A centrifuge rotor is pushed off its tapered shaft by its own nut, which needs something fixed to push against. This part closes the nut's pocket and takes that push.
1. Post: M22 x 1 inside thread, running from the top down to a shoulder 10 mm below; the lowest 2 mm is a plain relief. The shoulder's bore is 19.2 mm.
2. Nut, already in place: 16 mm head above, 14 mm shank, 18.8 mm collar below. The head must pass through during fitting, and the nut must turn freely afterwards.
3. Push: up to 3.1 kN upward from the collar at each release.
4. This part may not stand above the post's top.
5. It must not unscrew when the nut rubs on it.
6. Detergent, ethanol and steam at 121 °C.
7. Yearly need: 1,000.

A threaded ring suits the post and spreads the push all round the collar. Its 16.3 mm bore lets the 16 mm head through with 0.15 mm all round and still overlaps the collar by 1.25 mm. That gives 69 mm² of contact, or 45 MPa under 3.1 kN.

The ring is 7 mm high and rests on the shoulder, so its top lies 3 mm below the post's. With the 2 mm relief and the end chamfer taken off, a little over 4 mm of thread carries the load.

A slot 2 mm wide and 1.5 mm deep crosses the top face. A face key tightens the ring there to 8 N·m against the shoulder, and threadlocker keeps it from following the nut.

I turn it from stainless 303 bar, which needs no coating against washing and steam. The 0.7 mm chamfers start the thread.

The part in build123d (millimetres):

```python
"""Retainer."""

from build123d import *

RETAINER_D, RETAINER_BORE, RETAINER_CHAMFER = 22, 16.3, 0.7
RETAINER_H = 7
NOTCH_W, NOTCH_DEPTH = 2, 1.5  # for a face key: set at 8 N m in threadlocker

with BuildPart() as retainer:
    Cylinder(RETAINER_D / 2, RETAINER_H, align=(Align.CENTER, Align.CENTER, Align.MIN))
    chamfer(retainer.edges().filter_by(GeomType.CIRCLE), RETAINER_CHAMFER)
    Hole(RETAINER_BORE / 2)
    with Locations((0, 0, RETAINER_H)):
        Box(2 * RETAINER_D, NOTCH_W, 2 * NOTCH_DEPTH, mode=Mode.SUBTRACT)

result = retainer.part
```
